Cords close the digits of a child's prosthetic hand; springs must open them again. Each digit has two hinges, linked so that they turn together, with one spring at each.

What surrounds it:
- a hinge pin 2.45 mm thick;
- steel walls 5 mm apart across the pin;
- a moving link that comes within 2.5 mm of the pin's axis;
- on either side of the hinge, a seat that can take the spring's push, up to 10 mm from the axis on one side and 11 mm on the other; the two hold the legs in line when the fingers are bent 15° and the thumb 9°.

What it must do:
- give about 6 N mm with the digit straight, so that two springs lift the digit's 3.5 N mm of weight and draw the cord back;
- stay below 17 N mm after 90° of bending, because the child's wrist works against it;
- survive daily use in sweat and rain.

We use 3,000 a year.

Torque should rise little over 90°, which calls for many turns and a good preload. Space allows eight turns of 0.5 mm wire: the coil is 4.74 mm wide between walls 5 mm apart.

The mean radius is 1.75 mm. That makes the outside 2 mm in radius and the bore 3 mm. In a straight digit the legs press the coil 0.28 mm off centre, at the outer hinge toward the link, and leave 0.2 mm. With a mean radius of 1.85 mm, a coil centred on the pin would clear the link by 0.4 mm, but the legs would press it 0.38 mm off centre and leave almost nothing. A coil shrinks as it winds up, but even with the finger at a right angle the bore stays near 2.9 mm and free of the pin.

Fitted 55° tight, the coil gives about 6.0 N mm when straight and 15.8 N mm at a right angle. Bending stress there, with a factor of 1.12 for the curve of the wire, is 1.12 x 32 x 15.8 / (π x 0.5³) = 1,440 MPa on the inside of the coil. That is high, so it needs hard-drawn 301 stainless, wound on a spring coiler, and a life test.

Two straight legs, 10 and 10.5 mm long, leave on the same side of the pin, so that bending winds the coil tighter. Their length keeps the push on each seat low.

The program shows the spring in place in a finger bent 15°, with its legs in line. Wound like that, it would give nothing in a straight digit. It is therefore wound with 7.8 turns of 1.79 mm mean radius and its legs 110° apart, so that it is 70° tight when they come into line.

CAD program (FreeCAD, mm):

```python
"""Return spring, drawn in place in a finger bent 15 degrees, not as it is wound: free, it has 7.8 turns of 1.79 mean radius and its legs 110 degrees apart. Both legs leave the coil on the back side of the pivot, so bending the digit winds it tighter."""

import math
import FreeCAD as App
import Part
from FreeCAD import Vector

WIRE = 0.5
COIL_R = 1.75  # leaves 0.2 to the link when the legs press the coil against the pin
COIL_TURNS = 8
COIL_PITCH = 0.53
STEEL_LEG = 10
SEAT_LEG = 10.5


def polar(r, degrees):
    return r * math.cos(math.radians(degrees)), r * math.sin(math.radians(degrees))


half, steps = COIL_TURNS * COIL_PITCH / 2, COIL_TURNS * 12
coil = [Vector(polar(COIL_R, 30 * k)[1], COIL_PITCH * k / 12 - half, polar(COIL_R, 30 * k)[0]) for k in range(steps + 1)]
points = [*(Vector(-STEEL_LEG * k / 9, -half, COIL_R) for k in range(9, 0, -1)), *coil, *(Vector(SEAT_LEG * k / 12, half, COIL_R) for k in range(1, 13))]
curve = Part.BSplineCurve()
curve.interpolate(points)
path = curve.toShape()

# The path is swept in 20 pieces of equal length
cuts = [path.FirstParameter, *(path.getParameterByLength(path.Length * k / 20) for k in range(1, 20)), path.LastParameter]
wire = Part.Wire([curve.toShape(a, b) for a, b in zip(cuts, cuts[1:])])
profile = Part.Wire(Part.Circle(points[0], path.tangentAt(path.FirstParameter), WIRE / 2).toShape())
spring = wire.makePipeShell([profile], True, False)

result = spring
Part.show(result)
```
